- Spreads one bolt's clamp over the back of a laminated spring in a prosthetic foot.
- Datum on the spring's rear flat: x across, y up, in mm.
- The flat runs from y −17 to 16.3, where the spring's top edge rounds off, and is about 36 wide at its foot, wider above. Its lower end stretches most at each step, so no hard edge may rub there.
- M12 bolt at x 0, y 2, with a washer 24 across; clamp 48 kN.
- Pressure on the laminate: 80 MPa at most.
- Two 4 mm dowels at x ±10.5, y 9, standing 4 out of the flat.
- A rubber strip, 1.5 thick and 5.5 high, seals the lower edge and must be squeezed by a fifth.
- Bedded in epoxy elsewhere. Sea water; every gram counts.
- Quantity: 2,000 a year.

The plate nearly fills the flat, at 36 × 33 mm, because the laminate sets the pressure. Less the strip's recess, the holes and the rounded edges, about 750 mm² bears: 48,000 / 750 = 64 MPa. At 8 mm thick, in Ti-6Al-4V, it is light and safe in sea water.

The outline is flat, so it is laser cut from plate. The mill then adds a recess along the lowest 5.5 mm, 1.2 mm deep. That lifts the metal edge off the most stretched plies and squeezes the 1.5 mm strip by 0.3 mm. The recess's shoulder is rounded 1 mm, so the epoxy bed doesn't start at a sharp edge.

The corners have a 9 mm radius, and the rear edge is bevelled by 4 mm. The washer overhangs that bevel by 2 mm at the top, which I accept. The dowel holes are blind, 4.2 mm deep.

The model, in CadQuery:

```python
"""Backing plate. Spreads the bolt's clamp over the flat of the spring's back."""

import cadquery as cq

DOWEL_HOLE = 4.1
DOWEL_LEAD = 0.4
DOWEL_BLIND = 4.2  # each dowel stands 4 out of the spring, which leaves 0.2 at its end
SEAT_BACK = -17
BOLT_UP = 2
BOLT_HOLE = 13
SEAT_DOWEL_X, SEAT_DOWEL_OFF = 10.5, 7  # the plate's dowels stand so far to each side of the bolt and so far above it
PLATE_W, PLATE_H, PLATE_T, PLATE_R, PLATE_BEVEL = 36, 33, 8, 9, 4
REBATE_H = 5.5
REBATE_DEPTH = 1.2
REBATE_R = 1
BOLT = (0, BOLT_UP)
PLATE_DOWELS = [(x, BOLT_UP + SEAT_DOWEL_OFF) for x in (-SEAT_DOWEL_X, SEAT_DOWEL_X)]
REBATE_END = SEAT_BACK + REBATE_H

rebate = (
    cq.Workplane("XY")
    .box(PLATE_W, PLATE_H, REBATE_DEPTH, centered=(True, False, False))
    .translate((0, REBATE_END - PLATE_H, -REBATE_DEPTH))
)

plate = (
    cq.Workplane("XY")
    .center(0, SEAT_BACK + PLATE_H / 2)
    .rect(PLATE_W, PLATE_H)
    .extrude(-PLATE_T)
    .edges("|Z")
    .fillet(PLATE_R)
    .faces("<Z")
    .edges()
    .chamfer(PLATE_BEVEL)
    .cut(rebate)
    .faces(">Z")
    .edges("<Y")
    .fillet(REBATE_R)
)

result = (
    plate.faces(">Z")
    .workplane(origin=(0, 0, 0))
    .pushPoints([BOLT])
    .hole(BOLT_HOLE)
    .pushPoints(PLATE_DOWELS)
    .cskHole(DOWEL_HOLE, DOWEL_HOLE + 2 * DOWEL_LEAD, 90, depth=DOWEL_BLIND)
)
```
